A sprayer hangs on a rod under the nylon floor of a drone's motor housing. The floor is only 2.5 mm thick, and a knock on the rod would tear the screws through it. Design a reinforcement for the inside of the floor.
- Four 4.2 mm screws with 8 mm heads come from above, at x and y = ±21.5 mm from the rod's axis. They pass through the part and the floor into the sprayer's mount.
- A cable port in the floor, 32 mm across, is centred on the axis and has to stay open.
- A hose slot in the floor starts at x = 57 mm.
- Inside, the floor is flat from x = -49.8 to 63 mm and for 39.4 mm to each side of the axis, with its corners cut off 51 mm or more from the axis. Beyond that it curves up into the walls.
- Load: 50 N sideways at the sprayer's disc, 340 mm below the floor.
- Wet with pesticide at times. 1,000 a year.

The knock gives 50 N x 0.34 m = 17 N m. Shared by two pairs of screws 43 mm apart, that pulls each screw of one pair with 17 / (2 x 0.043) = 200 N. Under an 8 mm head alone, thin nylon would slowly give way.

A plate under the heads spreads the pull. I cut it by laser from 3 mm 5052-H32, which needs no paint against the wet. It measures 98 x 76 mm, so it reaches 27.5 mm past the screws along x and 16.5 mm across, and presses on the floor well outside the screws. Its end at x = 49 stays 8 mm clear of the hose slot. The corners are cut off 49.5 mm from the axis and rounded, so that the whole plate lies on the flat of the floor.

The middle hole is 36 mm, 2 mm wider all round than the port, so that the cable rubs on the nylon's edge and not on the metal's.

The part in CadQuery (millimetres):

```python
"""Rod plate."""

import cadquery as cq

CLEAR = {3: 3.4, 4: 4.5, 5: 5.5, 6: 6.6, 8: 9, 12: 12.5}
ROD_SCREWS = [(x, y) for x in (21.5, -21.5) for y in (21.5, -21.5)]
ROD_PLATE_T, ROD_PORT = 3, 32


def octagon(length, width, corner, radius, thickness):
    return (
        cq.Workplane("XY")
        .box(length, width, thickness, centered=(True, True, False))
        .edges("|Z")
        .chamfer(corner)
        .edges("|Z")
        .fillet(radius)
    )


def make_rod_plate():
    """Spreads a knock on the rod over the motor housing's floor."""
    return (
        octagon(98, 76, 17, 5, ROD_PLATE_T)
        .faces(">Z")
        .workplane(origin=(0, 0, ROD_PLATE_T))
        .pushPoints(ROD_SCREWS)
        .hole(CLEAR[4])
        .faces(">Z")
        .workplane(origin=(0, 0, ROD_PLATE_T))
        .hole(ROD_PORT + 4)
    )


result = make_rod_plate()
```
